Each joint has three of these planet gears, so 3,000 are needed a year. The gear runs between a 19-tooth sun and a 95-tooth ring, both module 0.5 with 20° pressure angle, at 14.25 mm from the sun's axis, and it turns at 150 rpm on needles inside a hardened sleeve, 11.02 mm outside and 10 mm long, that is pressed into it. Each of its two meshes carries 351 N rated and 1,050 N in short peaks, bending the teeth both ways. It has 10.5 mm between the carrier's walls, including a 0.2 mm shim at each side, and the carrier's pillars come within 10.6 mm of its axis; backlash must be small, and grease is packed once for life.

The centre distance fixes the count: 2 × 14.25 / 0.5 − 19 = 38 teeth, 20 mm over the tips, which clears the pillars by 0.6 mm. A width of 10 mm matches the sleeve and leaves 0.1 mm of end play with both shims.

At 351 N the load is 70 N per mm² of face width times module, roughly 280 MPa at the root and three times that at peak. With the teeth bent both ways, that calls for a hard surface on a tough core: 16MnCr5, turned, hobbed and case hardened.

The bore is ground to 11.00 mm after hardening, true to the teeth. It gives the sleeve 0.02 mm of press, and its size is held to JS5 because the press closes the sleeve and so sets the needles' clearance. About 3.4 mm of steel remains between bore and tooth roots. Each tooth is thinned by only 0.01 mm to keep backlash low.

The model, in FreeCAD:

```python
"""Output planet."""

import FreeCAD as App
import Part
from FreeCAD import Vector
from math import acos, cos, degrees, hypot, pi, radians, sin, sqrt, tan

LEAD = 0.3  # lead-in chamfer
PRESSURE_ANGLE = 20
ROOT_ROUND = 0.3
THINNING = 0.01
MODULE = 0.5
OUTPUT_PLANET_TEETH = 38
OUTPUT_NEEDLES = (5, 8, 10)  # needle cage: pin, bore, planet's width
TRACK_D = 11  # the needles run in a sleeve of through-hardened bearing steel, as the teeth's case is too thin for them


def polar(r, angle):
    return Vector(r * cos(radians(angle)), r * sin(radians(angle)), 0)


def tip_d(module, teeth, shift=0):
    return module * (teeth + 2 + 2 * shift)


OUTPUT_PLANET_D = tip_d(MODULE, OUTPUT_PLANET_TEETH)
OUTPUT_PLANET_OUTSIDE = [(OUTPUT_PLANET_D, 0, LEAD), (OUTPUT_PLANET_D, OUTPUT_NEEDLES[2], LEAD)]
OUTPUT_PLANET_INSIDE = [(TRACK_D, 0, LEAD), (TRACK_D, OUTPUT_NEEDLES[2], LEAD)]


def chamfered(corners):
    """The (radius, z) points of a profile, with its chamfers cut."""
    points, out = [(c[0] / 2, c[1]) for c in corners], []
    for k, (corner, (r, z)) in enumerate(zip(corners, points)):
        if len(corner) < 3:
            out.append((r, z))
            continue
        for r1, z1 in (points[k - 1], points[(k + 1) % len(points)]):
            share = corner[2] / hypot(r1 - r, z1 - z)
            out.append((r + (r1 - r) * share, z + (z1 - z) * share))
    return out


def half_section(corners):
    """A closed profile in the XZ plane, to be revolved about Z."""
    points = [Vector(r, 0, z) for r, z in chamfered(corners)]
    return Part.Face(Part.makePolygon(points + points[:1]))


def flank_points(module, teeth, shift, thinning, root_d, top_d):
    """(radius, half angle of the tooth) at the foot, middle and top of an involute flank."""
    alpha = radians(PRESSURE_ANGLE)
    base = module * teeth / 2 * cos(alpha)
    at_base = (module * (pi / 2 + 2 * shift * tan(alpha)) - thinning) / (module * teeth) + tan(alpha) - alpha
    low, high = (tan(acos(base / max(base, d / 2))) for d in (root_d, top_d))
    rolls = (low, sqrt((low * low + high * high) / 2), high)
    return [(base * hypot(1, t), degrees(at_base - t + acos(1 / hypot(1, t)))) for t in rolls]


def gear_outline(module, teeth, shift, thinning, root_d=None, top_d=None):
    """Involute teeth with round roots, one tooth on +x. The tips stand a little over the blank, which trims them."""
    root_d = root_d or module * (teeth - 2.5 + 2 * shift)
    flank = flank_points(module, teeth, shift, thinning, root_d + 2 * ROOT_ROUND * module, top_d or tip_d(module, teeth, shift + 0.1))
    (foot_r, foot), (top_r, top), step = flank[0], flank[-1], 360 / teeth
    edges = []
    for k in range(teeth):
        rising = [polar(r, k * step - half) for r, half in flank]
        falling = [polar(r, k * step + half) for r, half in reversed(flank)]
        tip = [polar(top_r, k * step + angle) for angle in (-top, 0, top)]
        root = [polar(foot_r, k * step + foot), polar(root_d / 2, (k + 0.5) * step), polar(foot_r, (k + 1) * step - foot)]
        edges += [Part.Arc(*points).toShape() for points in (rising, tip, falling, root)]
    return Part.Face(Part.Wire(edges))


blank = half_section(OUTPUT_PLANET_OUTSIDE + OUTPUT_PLANET_INSIDE[::-1]).revolve(Vector(0, 0, 0), Vector(0, 0, 1), 360)
# the blank's seam goes between two teeth, so that it splits no tip
blank = blank.rotated(Vector(0, 0, 0), Vector(0, 0, 1), 180 / OUTPUT_PLANET_TEETH)
teeth = gear_outline(MODULE, OUTPUT_PLANET_TEETH, 0, THINNING).extrude(Vector(0, 0, OUTPUT_NEEDLES[2]))

result = blank.common(teeth)
Part.show(result)
```
